- Stops a 4 mm steel shaft from sliding through punched holes in a toy robot. Children push it on from the side and pull it off again, many times.
- Datum: the shaft axis.
- Tightest place: a bolt head lies 4.0 mm from the axis on the side where the clip opens, and 12 mm of shaft is free between two sheets.
- Two of them together carry the robot when it is lifted by its head: 3 N along the shaft.
- One also brakes the neck. A flat face is set against its open side to stop it turning, and the shaft turns inside it. The head needs at least 3 N mm.
- Seven per robot, so 350,000 a year.

The clip is a spring that must open often and keep its grip for years. Acetal is springy, slides well on steel and creeps little for a plastic, and moulding gives the shape in one shot. The gate is at the back, so no weld line crosses the part that bends most.

It is a split ring, 7 mm outside and 3.8 mm inside, so a 4 mm shaft holds it slightly open. The mouth is 3.4 mm wide and opens by 0.6 mm as it snaps on. The lips push 3.55 mm from the middle of the back wall, and the square of their lever, summed over the angle of half the arc, from the back to one lip, is 11.5 mm². That strains the back by about 0.6 × 0.8 × 3.55/(2 × 2.7 × 11.5) = 2.7 %.

Acetal that is snapped on and off many times should stay near 3 %. A 3.1 mm mouth would grip about a tenth harder, but it would open by 0.9 mm and strain the back by 0.9 × 0.8 × 3.8/(2 × 2.7 × 13.7) = 3.7 %.

Two wings flare by 30° to lead the shaft in. They are 5.3 mm long, so that they reach 3.9 mm from the axis, just short of the bolt head, and give the brake's flat face two points to bear on. The clip is 4 mm long, a third of the free shaft.

I expect about 8 N of grip when new, which gives 8 × 2 = 16 N mm at the neck. Both fall with creep and must be tested.

The model, in build123d:

```python
"""Clip. A split ring that grips a shaft. Its two wings flare toward +X and lead it on from the side."""

from math import sqrt
from build123d import *

CLIP_D, CLIP, CLIP_WING, CLIP_WING_WIDTH, CLIP_FLARE = 7, 4, 5.3, 1.5, 30
CLIP_BORE, CLIP_MOUTH = 3.8, 3.4  # as moulded: the shaft springs it open
CLIP_LIP = (sqrt(CLIP_BORE**2 - CLIP_MOUTH**2) / 2, CLIP_MOUTH / 2)
WING_R = CLIP_WING_WIDTH / 2

with BuildPart() as clip:
    with BuildSketch():
        Circle(CLIP_D / 2)
        with Locations((CLIP_LIP[0], 0)):
            Rectangle(CLIP_D, CLIP_D, align=(Align.MIN, Align.CENTER), mode=Mode.SUBTRACT)
        with Locations(Location(CLIP_LIP, CLIP_FLARE)), Locations((CLIP_WING / 2 - CLIP_WING_WIDTH, WING_R)):
            SlotOverall(CLIP_WING, CLIP_WING_WIDTH)
        split(bisect_by=Plane.ZX)
        mirror(about=Plane.ZX)
        Circle(CLIP_BORE / 2, mode=Mode.SUBTRACT)
    extrude(amount=CLIP)

result = clip.part
```
